Under the robot's foot, the stand has two beams that carry its seating pads. Please design that beam; 600 are needed a year.

It spans between the inner faces of two side beams, 940 mm apart. From its middle, two steel pads 130 mm square sit on top at 295 mm to each side. The pads take the robot's bolts within their own thickness. The pads' undersides are 21 mm below the deck, and the side beams reach 120 mm below the deck. Neighbouring cross members leave 85 mm on one side of the beam's centreline and 160 mm on the other.

When the arm brakes hard over one corner, a single pad presses with 36 kN and the other with about 3 kN. The pads are machined level after the stand is welded.

One pad at 36 kN, 175 mm from the end, is the worst case. The near end carries about 30 kN, so the moment under the pad is 30 x 0.175 = 5.2 kN m.

S235 hollow section, 120 mm wide, 80 mm high, with a 6 mm wall, has a section modulus of about 54,000 mm³. That gives 97 MPa. I lay it flat for two reasons: the height of 80 mm stays inside the 99 mm available, so the whole end can be welded to the side beam's face, and the 120 mm width puts both side walls under a 130 mm pad. The section's corners are rounded to 12 mm, so the pad bears on a flat 96 mm wide and overhangs the side walls by 5 mm. Along each side, the weld fills the groove between the rounded corner and the pad.

The pads hold the bolt threads, so the beam needs no holes. It is sawn square to 940 mm and painted with the stand.

The part in CadQuery (millimetres):

```python
"""Seat beam, drawn along z from its middle; y points up to the pads."""

import cadquery as cq

TABLE_HALF = 550
BEAM_W = 80
BEAM_H = 120
BEAM_Y = TABLE_HALF - BEAM_W / 2
LENGTH = 2 * BEAM_Y - BEAM_W
WALL = 6

bore = (
    cq.Workplane("XY")
    .rect(BEAM_H - 2 * WALL, BEAM_W - 2 * WALL)
    .extrude(LENGTH / 2, both=True)
    .edges("|Z")
    .fillet(WALL)
)

result = (
    cq.Workplane("XY")
    .rect(BEAM_H, BEAM_W)
    .extrude(LENGTH / 2, both=True)
    .edges("|Z")
    .fillet(2 * WALL)
    .cut(bore)
)
```
